- Lower front cover of a clean-room machine, taken off for service by one person.
- Datum: floor, machine's midplane, outer face of the panel.
- Width over all: 600 mm. A fixed cover begins at 879 mm height, and a tray behind the panel hangs down to 48 mm and should not show.
- The cage's tubes lie 16 mm behind the outer face, one of them across the panel's top edge. The side panels begin 18 mm behind it.
- Two hooks behind the panel hang on a cage tube 150 mm to either side; they need 4.5 mm of lift to come free.
- Two recessed cups, 24 mm wide, lie behind the panel, 193 mm to either side at 656 mm. An M5 cap screw in each is reached from the front; it also earths the panel to the cage, on a bare seat.
- A hatch, 122 × 147 mm, sits flush in the panel, centred 219.5 mm left and at 478 mm, with a 4.5 mm gap all round.
- Dry, wiped clean.
- 50 a year.

The panel has to look flat, hang true and come off in one person's hands. A shallow tray of thin sheet does all three.

- **Edges:** all four turn back by 16 mm. They stiffen the 1.5 mm sheet and leave a 2 mm joint to the side panels; the upper one rests on a cage tube.
- **Height:** from 45 to 873 mm. The lower edge hides the tray at 48 mm. The upper one leaves 6 mm to the cover above, enough for the 4.5 mm of lift at the hooks.
- **Latch openings:** two of 22 × 34 mm. The 24 mm cups bridge them from behind, so the screws sit below the surface.
- **Hatch opening:** 131 × 156 mm, the hatch plus its gap.
- **Weight:** 0.52 m² × 1.5 mm × 7.85 kg per m² and mm = 6 kg.

DC01 bends and spot-welds well. It is laser cut and bent, which needs no die for 50 a year, and powder-coated after hooks and cups are welded in. The screws' seats in the cups are masked and stay bare, as the panel is earthed through them.

CAD program (FreeCAD, mm):

```python
"""Front panel."""

import math
import FreeCAD as App
import Part
from FreeCAD import Vector

X, Y, Z = Vector(1, 0, 0), Vector(0, 1, 0), Vector(0, 0, 1)


def both(half, middle=0):
    return middle - half, middle + half


def span(size, middle=0):
    return both(size / 2, middle)


WIDTH = 600
SHEET, RETURN = 1.5, 16
SKIRT_Z = 45
WAIST_Z = 876
SEAM = 6
LOWER = (SKIRT_Z, WAIST_Z - SEAM / 2)
LATCH_W = 22
LATCH_H = 34
LATCH_Z = 656
FRONT_LATCH_X = 193
HATCH_X = (-285, -154)
HATCH_Z = (400, 556)


def oblong(us, vs, r=0):
    """A block as thick as the sheet, over the given x and z, with corner radius r."""
    block = Part.makeBox(us[1] - us[0], SHEET, vs[1] - vs[0], Vector(us[0], 0, vs[0]))
    if r:
        block = block.makeFillet(r, [e for e in block.Edges if e.BoundBox.YLength > SHEET / 2])
    return block


def flange(start, end, out, up, leg, t=SHEET):
    """A square bend of inner radius t, beginning on the line start to end of the outer face."""
    def at(u, v):
        return start + out * u + up * v

    def bend(r):
        """The middle of the arc of radius r."""
        return at(r * math.sin(math.pi / 4), 2 * t - r * math.cos(math.pi / 4))

    profile = Part.Wire([
        Part.Arc(at(0, 0), bend(2 * t), at(2 * t, 2 * t)).toShape(),
        Part.makeLine(at(2 * t, 2 * t), at(2 * t, leg)),
        Part.makeLine(at(2 * t, leg), at(t, leg)),
        Part.makeLine(at(t, leg), at(t, 2 * t)),
        Part.Arc(at(t, 2 * t), bend(t), at(0, t)).toShape(),
        Part.makeLine(at(0, t), at(0, 0)),
    ])
    return Part.Face(profile).extrude(end - start)


def tray(depth, us, vs, t=SHEET):
    """A sheet with its four edges folded by depth along y."""
    u0, u1 = us[0] + 2 * t, us[1] - 2 * t
    v0, v1 = vs[0] + 2 * t, vs[1] - 2 * t
    a, b, c, d = (Vector(u, 0, v) for u in (u0, u1) for v in (v0, v1))
    flanges = [
        flange(a, b, -X, Y, depth, t),
        flange(c, d, X, Y, depth, t),
        flange(a, c, -Z, Y, depth, t),
        flange(b, d, Z, Y, depth, t),
    ]
    return oblong((u0, u1), (v0, v1)).multiFuse(flanges).removeSplitter()


front = tray(RETURN, span(WIDTH), LOWER)
for x in both(FRONT_LATCH_X):
    front = front.cut(oblong(span(LATCH_W, x), span(LATCH_H, LATCH_Z), 1.5))
front = front.cut(oblong(HATCH_X, HATCH_Z, 1.5))

result = front
Part.show(result)
```
